A sprue picker's wrist is turned by two air pistons in an aluminium housing. One flat cap closes both bores, and the joint must be airtight. Positions are from the middle of one long edge of the joint face, X across and Z along.

- Joint face: 24 x 46 mm on both parts.
- Bores: 18 mm, opened to 19 at the mouth, at X 10.5, Z ±12.
- Cap screws: two M4 at X 6 and 18, Z 0.
- Air enters each bore through a 2.5 mm hole in the cap at X 16.5, Z ±12.
- The pistons stop 0.5 mm short of the joint face.
- Air at up to 0.7 MPa with traces of oil, one bore at a time.
- Yearly quantity: 300.

Between bore mouth and outer edge the housing offers only 1 mm of land at its narrowest, too little for an O-ring groove. A flat sheet seals the whole face, including the strip between the bores, which keeps air from crossing from one piston to the other.

I use NBR because of the oil, 0.5 mm thick: a thin sheet squeezes out less under pressure. It is laser cut to the 24 x 46 mm outline, so 300 a year need no cutting die.

The two large holes are 16 mm, smaller than the bores. That leaves a 2.5 mm strip at the edge instead of 1 mm, which survives handling, and the land stays covered if the sheet shifts a little. The lip can't touch a piston, which stops short of it, and the 2.5 mm air hole still lies wholly inside the opening. Two 4.5 mm holes pass the screws and locate the sheet.

CAD program (build123d, mm):

```python
"""Wrist gasket."""

import math
from build123d import *

Y = Vector(0, 1, 0)
Z = Vector(0, 0, 1)
ORIGIN = (0, 0, 0)
SIDES = (-1, 1)
CLEAR = {3: 3.4, 4: 4.5, 5: 5.5, 6: 6.6, 8: 9}
WRIST_T = 24
WRIST_H = 46
RACK_BORE = 18
RACK_AT = (10.5, 12)
GASKET_T = 0.5
CAP_SCREW_X = (6, 18)


def tan(degrees):
    return math.tan(math.radians(degrees))


def aim(at, axis, side=None):
    """The place at a point with z along axis and x along side."""
    return Plane(origin=at, x_dir=side, z_dir=axis).location


def block(xs, ys, zs, mode=Mode.ADD):
    with Locations((min(xs), min(ys), min(zs))):
        Box(*(abs(b - a) for a, b in (xs, ys, zs)), align=Align.MIN, mode=mode)


def across(width, middle=0):
    return middle - width / 2, middle + width / 2


def turned(profile, at=ORIGIN, axis=Z, mode=Mode.ADD):
    """A body of revolution through (diameter, height) corners."""
    with BuildSketch(Plane(aim(at, axis) * Plane.XZ.location)) as half:
        Polygon(*[(d / 2, h) for d, h in profile], align=None)
    revolve(half.sketch, Axis(at, axis), mode=mode)


def drill_point(d, depth):
    return [(d, depth), (0, depth + d / 2 / tan(59))]


def drilled(spots, axis, d, depth, blind=False):
    for at in spots:
        turned([(0, 0), (d, 0), *(drill_point(d, depth) if blind else [(d, depth), (0, depth)])], at, axis, Mode.SUBTRACT)


with BuildPart() as gasket:
    block((0, WRIST_T), (0, GASKET_T), across(WRIST_H))
    drilled([(x, 0, 0) for x in CAP_SCREW_X], Y, CLEAR[4], GASKET_T)
    drilled([(RACK_AT[0], 0, s * RACK_AT[1]) for s in SIDES], Y, RACK_BORE - 2, GASKET_T)

result = gasket.part
```
